Six shock absorbers carry a tracked vehicle's suspension, and each hangs by its upper eye from one of these pins.

- The eye is 16 mm wide with a 14 mm bore. It sits midway between two steel plates, 70 mm apart, and is kept there by two spacers with 14.2 mm bores.
- Each plate is 5 mm thick with a 14.3 mm hole. Plates may be rolled thick, and they are coated.
- The hardest-worked shock absorber pushes with 5,300 N when fully closed.
- The eye swings a few degrees on the pin.
- A fitter must be able to draw the pin out to one side to change a shock absorber, with hand tools.
- Mud and water reach the joint. Yearly need: 600.

A 14 mm pin across a 70 mm gap works mainly in bending. Half the load acts at about 33.5 mm from the plate's middle: 2,650 x 33.5 = 89 N·m, or some 330 MPa. Plain carbon steel would be close to yield. The pin is therefore turned from 42CrMo4 bar bought quenched and tempered, so it needs no heat treatment after turning.

The shank is 13.96 mm, an easy fit in the eye. An 18 mm head, 3 mm thick, bears on one plate.

Behind the other plate a groove of 12 mm diameter takes an E-clip. It starts 81.2 mm from the head, where gap and plates add up to 80. The spare 1.2 mm lets the clip go in with thick, coated plates. With the clip off, the pin draws out on the head's side. The pin is blackened. That alone does not keep rust off where mud and water reach, and a rusted pin would seize in the eye and no longer draw out by hand. Its whole shank is therefore coated with waterproof grease when it is fitted, and the pin is drawn and greased again at each service.

CAD program (OpenSCAD, mm):

```openscad
// Top clevis.

$fn = 96;

PLATE = 5;
SLIP = 0.04;
STACK_PLAY = 1.2;  // end room of a pin through two plates, for their rolling tolerance and their coat
FRAME_GAP = 70;
CLEVIS_D = 14;

gap = FRAME_GAP;

grip = gap + 2 * PLATE + STACK_PLAY;
r = (CLEVIS_D - SLIP) / 2;  // coated with waterproof grease when fitted, and at each service
end = -grip - 3.8;
groove_r = 6;
groove_w = 1.35;
head_r = 9;
head_h = 3;
bevel = 0.8;

rotate_extrude()
    polygon([
        // chamfered tip
        [0, end],
        [r - bevel, end],
        [r, end + bevel],
        // retaining groove
        [r, -grip - groove_w],
        [groove_r, -grip - groove_w],
        [groove_r, -grip],
        [r, -grip],
        // head
        [r, 0],
        [head_r, 0],
        [head_r, head_h - bevel],
        [head_r - bevel, head_h],
        [0, head_h]
    ]);
```
